- Job: pass the motion of a pressure-sensing tube's tip to the tail of a toothed sector in a dial gauge.
- Mates with two shouldered rivets, one at each end. Their shoulders are 1.97 mm in diameter and 0.7 mm long, under 2.8 mm heads.
- Rivet centres are 9.60 mm apart. The link is always pushed, never pulled.
- Running play 0.03 mm on diameter; some side float is needed.
- The length must be adjustable by about 0.5 mm at assembly, with pliers.
- Load: 0.07 N along the line of the rivets. It swings up to about 27 degrees on the rivets.
- Room: 10 mm is free on one side of that line, in the link's plane.
- Dry indoor air, -50 to +60 °C.
- 50,000 a year.

A straight strip would carry 0.07 N easily, but it couldn't be adjusted. So I bow the link 3 mm to the free side: squeezing or opening the bow changes the length. The bow bends under 0.07 x 3 = 0.21 N mm, which in a strip 1.1 mm wide and 0.5 mm thick is only 2 MPa, so it doesn't flex in use.

The holes are 2.0 mm, reamed after stamping because they are bearings. Their centres are 9.63 mm apart, 0.03 more than the rivets, since a pushed link bears on the inner side of each hole. Eyes of 3.8 mm leave 0.9 mm of metal round them. At 0.5 mm thick, the link has 0.2 mm of float under the rivet heads. Brass sheet bends without cracking and runs dry on brass rivets. One stroke of a compound die cuts outline and holes, and small fillets join bow and eyes.

The model, in FreeCAD:

```python
"""Link. Opening or closing the bow sets its length, and with it the sector's place in the mesh."""

import FreeCAD as App
import Part
from FreeCAD import Vector
from math import cos, radians, sin

TUBE_R = 25
TUBE_START = 252
TUBE_ARC = 225
TUBE_TIP = 5
SPADE_OUT = 0.8
ARM_W = 3.2
ARM_REACH = 6
ARM_SLOT = 0.8
MODULE = 0.3
PINION_TEETH = 10
WHEEL_TEETH = 100
PIVOT_PLAY = 0.03
ARBOR_ANGLE = -30
TAIL_R = 4.5
TAIL_ANGLE = 2
LINK_T = 0.5
LINK_W = 1.1
LINK_BOW = 3
LINK_EYE = 3.8
LINK_HOLE = 2


def radial(r, angle):
    return Vector(r * cos(radians(angle)), r * sin(radians(angle)), 0)


ARBOR = radial(MODULE * (PINION_TEETH + WHEEL_TEETH) / 2, ARBOR_ANGLE)
TIP_ANGLE = TUBE_START - TUBE_ARC
TIP_END = radial(TUBE_R, TIP_ANGLE) + radial(TUBE_TIP, TIP_ANGLE - 90)
ARM_EYE = Vector(-ARM_REACH, -SPADE_OUT - ARM_SLOT - ARM_W / 2, 0)
TIP_PIN = TIP_END + App.Rotation(Vector(0, 0, 1), TIP_ANGLE).multVec(ARM_EYE)
TAIL_PIN = ARBOR + radial(TAIL_R, TAIL_ANGLE)
LINK = TIP_PIN - TAIL_PIN
LINK_CENTRES = LINK.Length + PIVOT_PLAY  # the link is always pushed, so both rivets bear on the inner sides of its eyes

eyes = [Vector(-LINK_CENTRES / 2, 0, 0), Vector(LINK_CENTRES / 2, 0, 0)]

# the bow is a band about the arc through both eyes, with its ends inside them
bow = [eyes[0], Vector(0, -LINK_BOW, 0), eyes[1]]
bow_r = ((LINK_CENTRES / 2) ** 2 + LINK_BOW ** 2) / (2 * LINK_BOW)
centre = Vector(0, bow_r - LINK_BOW, 0)
inner = [centre + (p - centre) * ((bow_r - LINK_W / 2) / bow_r) for p in bow]
outer = [centre + (p - centre) * ((bow_r + LINK_W / 2) / bow_r) for p in bow]
outline = Part.Wire([
    Part.Arc(*outer).toShape(),
    Part.LineSegment(outer[2], inner[2]).toShape(),
    Part.Arc(*reversed(inner)).toShape(),
    Part.LineSegment(inner[0], outer[0]).toShape(),
])
link = Part.Face(outline).extrude(Vector(0, 0, LINK_T))
link = link.multiFuse([Part.makeCylinder(LINK_EYE / 2, LINK_T, p) for p in eyes]).removeSplitter()

# upright edges where the bow runs into the eyes
corners = [
    e for e in link.Edges
    if e.BoundBox.ZLength > LINK_T / 2 and -LINK_EYE / 2 < e.CenterOfMass.y < -LINK_W / 2
]
link = link.makeFillet(LINK_T, corners)

for p in eyes:
    link = link.cut(Part.makeCylinder(LINK_HOLE / 2, LINK_T + 2, p - Vector(0, 0, 1)))

result = link
Part.show(result)
```
